- One half of the housing round a robot thumb's drive; it hides and shields the mechanism but carries no load.
- Datum: the thumb's middle plane, where the other half meets it. Positions are given as up along the swing axis, from the middle of the wheel that turns on it, and out from that axis.
- Two 1.4 mm thread-forming screws come through the other half at (11.8, 22) and (-12, 34) and reach 5 mm past the plane.
- At the first screw a steel tail, 2 mm thick, lies across the plane and holds the cover.
- Inside: a steel frame to 7.8 mm from the plane and a swinging arm to 9.3 mm.
- A pivot screw's head, 3.6 mm across, reaches 10.5 mm at (-9, 15.8).
- On top the steel frame shows through the cover: 10 mm wide from 30.7 mm out, widening to 12.4 mm beyond 40 mm.
- Outside: the palm passes close by when the thumb bends, so stay within 12 mm of the plane.
- Indoors, handled and seen; 10,000 a year.

A light, visible shell in this number is an injection moulding. PC-ABS is tough enough for knocks and takes thread-forming screws. The wall is 1.2 mm, since the room between mechanism and palm is short.

The outside lies 11.5 mm from the plane near the base and narrows to 9.7 mm further out. That puts the inside at about 10.3 mm near the base, less than the pivot screw's head needs, so the head sits in a hole about 4.4 mm across. The hole flares outward by 3° so that the mould's cavity half can form it.

Two bosses, 3.4 mm across at their ends, have 1.1 mm pilot holes. The first starts 1 mm from the plane and clamps the steel tail, with 4 mm of thread. The second starts at the plane and has 5 mm of thread. For the screws alone, both pilots could end 5.3 mm from the plane, as the second one does. Past such a pilot the first boss would be solid and 3.6 mm thick on a 1.2 mm wall, and a sink mark would show outside. So this pilot runs on, with its end slanted like the outside: to 7.5 mm from the plane at its upper edge and 9.5 mm at its lower. That leaves about 1.2 mm of skin. The core pin for it is slender, 1.1 mm across and up to 8.5 mm long, and could bend or break. Make it a replaceable insert, keyed so that its slanted end can't turn. The boss's own wall is still as thick as the cover's, so look for a faint mark on the first mouldings.

The cover opens on the plane without slides. The end of its top notch leans 3°, so the mould halves can shut there without scraping.

The model, in FreeCAD:

```python
"""Back thumb cover. x points up along the swing axis and z out from it; y is the distance from the thumb's middle plane."""

import math
import FreeCAD as App
import Part
from FreeCAD import Vector

DRAFT = 1.2
SKIN_DRAFT = 1.5
SHUT_OFF = 3  # lean of the faces along which the halves of a mould shut on each other
THUMB_BASE = (-9, 15.8)
SHOULDER_HEAD_D = 3.6
COVER_WALL, COVER_CROWN, COVER_BOW = 1.2, 16, 11
COVER_ROWS = [(-20, -14, 11.5), (-14, -14, 11.5), (2, -14, 11.5), (8, -16.4, 11.5), (15, -18, 11.5), (21.5, -17.3, 11.5), (24.3, -16.2, 10.5), (28, -15.1, 9.7), (36, -13.3, 9.7), (44, -10.5, 9.7),
              (53, -6.6, 9.7), (82, -6.6, 9.7)]
COVER_TOP = [(4, 7.8), (10, 10.4), (17, 13), (22.5, 14.8), (29, 15.4), (38, 15), (46, 14.2), (53, 13)]
COVER_SIDE = [(-21, 14.5), (-15.5, 13.4, 2), (-11.5, 7.7, 4), (-4.5, 7.9, 10), (6.5, 11.4, 10), (12, 16.2, 6), (20, 25), (20, 33), (13.6, 39.6, 6), (9.5, 43.2, 4), (1, 44, 6), (-2.6, 48.3, 4), (-4.6, 51.5, 0.8), (-7.6, 48.3, 2), (-21, 46)]
COVER_NOTCH = 30.3
COVER_SCREWS, SPINE_TAIL = [(11.8, 22), (-12, 34)], 1


def point(axis, u, v, w):
    """u, v across the axis in the order x, y, z; w along it."""
    return Vector(*{"x": (w, u, v), "y": (u, w, v), "z": (u, v, w)}[axis])


def outline(corners, axis, w, inset=0.0):
    """A closed outline through corners (u, v, radius), square to the axis at w, moved inward by inset."""
    spots = [Vector(c[0], c[1], 0) for c in corners]
    turn = math.copysign(1, sum(a.cross(b).z for a, b in zip(spots, spots[1:] + spots[:1])))
    bends = []
    for k, corner in enumerate(corners):
        a, b = (spots[k] - spots[k - 1]).normalize(), (spots[(k + 1) % len(spots)] - spots[k]).normalize()
        tip = spots[k] + Vector(-a.y - b.y, a.x + b.x, 0) * (turn * inset / (1 + a.dot(b)))
        bend = [tip]
        if len(corner) > 2:
            radius, half = max(corner[2] - inset * math.copysign(1, a.cross(b).z * turn), 0.1), math.acos(a.dot(b)) / 2
            reach = radius * math.tan(half)
            bend = [tip - a * reach, tip + (b - a).normalize() * (radius * (1 / math.cos(half) - 1)), tip + b * reach]
        bends.append([point(axis, p.x, p.y, w) for p in bend])
    edges = []
    for bend, following in zip(bends, bends[1:] + bends[:1]):
        if len(bend) == 3:
            edges.append(Part.Arc(*bend).toShape())
        if (following[0] - bend[-1]).Length > 1e-6:
            edges.append(Part.LineSegment(bend[-1], following[0]).toShape())
    return Part.Wire(edges)


def prism(corners, axis, start, end, draft=0.0):
    """The outline extruded from start to end. With draft it narrows from start."""
    if not draft:
        return Part.Face(outline(corners, axis, start)).extrude(point(axis, 0, 0, end - start))
    inset = (end - start) * math.tan(math.radians(draft))
    return Part.makeLoft([outline(corners, axis, start), outline(corners, axis, end, inset)], True, True)


def post(at, d, start, end, draft=0.0):
    """A round boss or core pin along y, d across at start."""
    base, length = point("y", *at, start), end - start
    if not draft:
        return Part.makeCylinder(d / 2, length, base, Vector(0, 1, 0))
    return Part.makeCone(d / 2, d / 2 - length * math.tan(math.radians(draft)), length, base, Vector(0, 1, 0))


def spline(points, start, end):
    """A smooth cubic that passes the points at parameters 0, 1, 2 and so on, with the given derivatives at its ends."""
    last = len(points) - 1
    pivots, loads = [2.0], [(points[1] - points[0] - start) * 6]
    for i in range(1, last + 1):
        if i < last:
            load = (points[i + 1] - points[i] * 2 + points[i - 1]) * 6
        else:
            load = (end - points[i] + points[i - 1]) * 6
        loads.append(load - loads[-1] * (1 / pivots[-1]))
        pivots.append((4 if i < last else 2) - 1 / pivots[-1])
    bends = [loads[last] * (1 / pivots[last])]  # second derivatives at the points, from the last to the first
    for i in range(last - 1, -1, -1):
        bends.append((loads[i] - bends[-1]) * (1 / pivots[i]))
    poles = [points[0], points[0] + start * (1 / 3)]
    poles += [points[i] - bends[last - i] * (1 / 6) for i in range(1, last)]
    poles += [points[last] - end * (1 / 3), points[last]]
    curve = Part.BSplineCurve()
    curve.buildFromPolesMultsKnots(poles, [4] + [1] * (last - 1) + [4], [float(i) for i in range(last + 1)], False, 3)
    return curve.toShape()


def section(z, x0, x1, y1, power, mid, bow, slope):
    """The outline across z: half a superellipse that rises from y = mid and leans in from there by slope. Its ends lie further along z, by 0.2 times bow at x0 and 1.8 times at x1."""
    x, half, high = (x0 + x1) / 2, (x1 - x0) / 2, y1 - mid
    lean, fine = min(slope * abs(high), 0.6 * half), []
    for k in range(201):
        rise, across = math.sin(k * math.pi / 200) ** (2 / power) * (0 < k < 200), math.cos(k * math.pi / 200)
        across = math.copysign(abs(across) ** (2 / power), across)
        fine.append(Vector(x + (half - lean * rise) * across, mid + high * rise, z + bow * across * (across + 0.8)))
    run = [0.0]
    for a, b in zip(fine, fine[1:]):
        run.append(run[-1] + (b - a).Length)
    points, i = [fine[0]], 0
    for k in range(1, 16):
        s = run[-1] * k / 16
        while run[i + 1] <= s:
            i += 1
        points.append(fine[i] + (fine[i + 1] - fine[i]) * ((s - run[i]) / (run[i + 1] - run[i])))
    points.append(fine[-1])
    ways = [Vector(-lean, way * high, 0).normalize() * (run[-1] / 16) for way in (1, -1)]
    return Part.Wire([spline(points, *ways), Part.LineSegment(fine[-1], fine[0]).toShape()])


def even(rows, count):
    """Rows at even steps, on curves that pass through the given ones and never overshoot them."""
    steps = [math.hypot(b[0] - a[0], max(abs(v - u) for u, v in zip(a[1:4], b[1:4]))) for a, b in zip(rows, rows[1:])]
    rates = [[(v - u) / h for u, v in zip(a, b)] for a, b, h in zip(rows, rows[1:], steps)]
    slopes = [rates[0], *([2 * p * q / (p + q) if p * q > 0 else 0 for p, q in zip(a, b)] for a, b in zip(rates, rates[1:])), rates[-1]]
    out = []
    for i in range(count):
        s, k = i * sum(steps) / (count - 1), 0
        while k < len(steps) - 1 and s > steps[k]:
            s, k = s - steps[k], k + 1
        t, h = s / steps[k], steps[k]
        out.append([(1 + 2 * t) * (1 - t) ** 2 * a + t * (1 - t) ** 2 * h * p + t * t * (3 - 2 * t) * b + t * t * (t - 1) * h * q for a, b, p, q in zip(rows[k], rows[k + 1], slopes[k], slopes[k + 1])])
    return out


def rate(rows, k, column):
    a, b = rows[max(k - 1, 0)], rows[min(k + 1, len(rows) - 1)]
    return (b[column] - a[column]) / (b[0] - a[0])


def within(rows, wall):
    """The rows of the room inside a wall."""
    return [(r[0], *(r[i] + wall * math.hypot(1, rate(rows, k, i)) * (1 if i == 1 else -1) for i in range(1, 4)), *r[4:]) for k, r in enumerate(rows)]


def sculpted(rows, count):
    """A smooth solid along z through rows (z, x0, x1, y1, power, mid, bow)."""
    rows = even(rows, count)
    slopes = [math.tan(math.radians(SKIN_DRAFT)) * min(math.hypot(1, max(abs(rate(rows, k, 1)), abs(rate(rows, k, 2)))), 4) for k in range(count)]
    return Part.makeLoft([section(*row, slope) for row, slope in zip(rows, slopes)], True, False, False, 8)


def cover_body(wall=0.0):
    """Flanks with a bowed step, which meet the arched top in a crease."""
    flanks = [(out, bottom, 21, half, 5.2, 0, COVER_BOW * (0 < k < len(COVER_ROWS) - 1)) for k, (out, bottom, half) in enumerate(COVER_ROWS)]
    crown = [(out, -21, top, COVER_CROWN, 2.8, -0.5, 0) for out, top in COVER_TOP]
    if wall:
        flanks, crown = [(*row[:5], -0.3, row[6]) for row in within(flanks, wall)], within(crown, wall)
        crown = [(crown[0][0] - 1, *crown[0][1:]), *crown[1:-1], (crown[-1][0] + 1, *crown[-1][1:])]
    return sculpted(flanks, 64).common(sculpted(crown, 16))


def cover_notches():
    """The openings on top: where the steel frame shows, and over the root of the swinging arm."""
    lean = 5.2 * math.tan(math.radians(SHUT_OFF))  # the notch's end leans from the seam
    return [prism([(-5.2, COVER_NOTCH, 0.5), (0, COVER_NOTCH - lean), (5.2, COVER_NOTCH, 0.5), (5.2, 37), (6.4, 38), (6.4, 50), (-6.4, 50), (-6.4, 38), (-5.2, 37)], "x", 9, 20),
            prism([(-10, 8), (10, 8), (10, 14.7, 1.5), (0, 17.9, 15), (-10, 14.7, 1.5)], "x", 6, 20)]


def long_pilot(at):
    """A pilot that runs on to the skin. Its end slants like the outside, from y = 9.5 at its lower edge to 7.5 at its upper."""
    x, z = at
    return post(at, 1.1, -1, 10).cut(prism([(x - 1.1, 10.5), (x + 1.1, 6.5), (x + 1.1, 12), (x - 1.1, 12)], "z", z - 1, z + 1))


bosses = []
for at, start, turn in zip(COVER_SCREWS, (SPINE_TAIL, -1), (90, -90)):
    boss = post(at, 3.4, start, 12, -DRAFT)
    boss.rotate(point("y", *at, 0), Vector(0, 1, 0), turn)  # the cone's seam lies in the wall
    bosses.append(boss)

cover = cover_body()
cover = cover.cut(cover_body(COVER_WALL).cut(bosses))
cover = cover.common(prism(COVER_SIDE, "y", -0.5, 13, DRAFT))
cover = cover.cut(cover_notches())
cover = cover.cut(post(THUMB_BASE, SHOULDER_HEAD_D + 0.7, 9, 13, -3))
cover = cover.cut([long_pilot(COVER_SCREWS[0]), post(COVER_SCREWS[1], 1.1, -1, 5.3)])  # the long one keeps the first boss from sinking

result = cover
Part.show(result)
```
